Two swivel castors at the front of an indoor cart need something to screw into, 600 a year. With the castor's mounting face as zero height, the cart's rail is a level stainless tube of 25.4 mm diameter and 3 mm wall, its axis 33 mm up, with a 19 mm hole straight down through both walls. The castor has an M12 stem, 25 mm long, and its wheel trails 36 mm from the stem. With the load at the deck's front edge each castor carries about 580 N.

A 3 mm tube wall can't hold an M12 thread or the castor's tilting moment, so a solid boss passes through both walls and is welded at each. It is turned from 304 bar, which welds to the rail without a change of filler.

The shank is 18.9 mm and slips into the 19 mm hole. It ends at 48 mm, 2.3 mm above the rail, which leaves an edge to weld. A 1 mm chamfer leads it in. Below, the collar keeps the full 25.4 mm for 18 mm, as a broad seat for the castor, and stops 2.3 mm short of the rail to leave room for the lower weld.

The M12 thread is 28 mm deep, so the 25 mm stem can't bottom. The trailing wheel bends the boss with 580 × 0.036 = 21 N m. At the threaded shank that is 38 MPa.

The part in build123d (millimetres):

```python
"""Castor boss."""

import math
from build123d import *

PITCH = {3: 0.5, 4: 0.7, 5: 0.8, 6: 1, 8: 1.25, 10: 1.5, 12: 1.75}
TUBE_D = 25.4
CART_CASTOR = dict(wheel=100, tread=28, height=122, trail=36, head=50, stem=12)
SOCKET_THREAD = 28
BOSS_L, BOSS_COLLAR, BOSS_D = 48, 18, 19
DOWN = (Align.CENTER, Align.CENTER, Align.MAX)
Z = Vector(0, 0, 1)


def sin(a):
    return math.sin(math.radians(a))


def tan(a):
    return math.tan(math.radians(a))


def at(point, z=Z, x=None):
    """A place at point whose own z points along z."""
    return Location(Plane(origin=point, x_dir=x, z_dir=z))


def run(points, radii, closed=False):
    """Straights through points, with a radius at each corner."""
    points = [Vector(p) for p in points]
    radii = radii if isinstance(radii, (list, tuple)) else [radii] * len(points)
    knees = []
    for k, (p, r) in enumerate(zip(points, radii)):
        if not r or not closed and k in (0, len(points) - 1):
            knees.append((p, None, p))
            continue
        a, b = (points[k - 1] - p).normalized(), (points[(k + 1) % len(points)] - p).normalized()
        half = a.get_angle(b) / 2
        knees.append((p + a * (r / tan(half)), p + (a + b).normalized() * (r / sin(half) - r), p + b * (r / tan(half))))
    edges = []
    for k, (start, middle, end) in enumerate(knees):
        if middle is not None:
            edges.append(Edge.make_three_point_arc(start, middle, end))
        onward = knees[(k + 1) % len(knees)][0]
        if (closed or k < len(knees) - 1) and (onward - end).length > 1e-6:
            edges.append(Edge.make_line(end, onward))
    return edges


def outline(points, radii=0):
    """A flat shape with rounded corners."""
    face = Face(Wire(run(points, radii, closed=True)))
    return face if face.normal_at().Z > 0 else -face


def hole(d, depth, places):
    with Locations(*places):
        Cylinder(d / 2, depth, align=DOWN, mode=Mode.SUBTRACT)


def drilled(d, depth, places):
    """A blind hole that ends in the drill's point."""
    hole(d, depth, places)
    with Locations(*places), Locations((0, 0, -depth)):
        Cone(0, d / 2, d / 2 / tan(59), align=DOWN, mode=Mode.SUBTRACT)


def tapped(m, depth, places, pitches=2):
    """A blind thread, with the tap drill running on past it."""
    hole(m, depth, places)
    drilled(round(m - PITCH[m], 1), depth + pitches * PITCH[m], places)


def turned(points):
    """A half section, radius against height, ready to revolve about z."""
    return Plane.XZ * outline(points)


r = BOSS_D / 2 - 0.05
with BuildPart() as boss:
    revolve(turned([(0, 0), (TUBE_D / 2, 0), (TUBE_D / 2, BOSS_COLLAR), (r, BOSS_COLLAR), (r, BOSS_L - 1), (r - 1, BOSS_L), (0, BOSS_L)]), Axis.Z)
    tapped(CART_CASTOR["stem"], SOCKET_THREAD, [at((0, 0, 0), -Z)])

result = boss.part
```
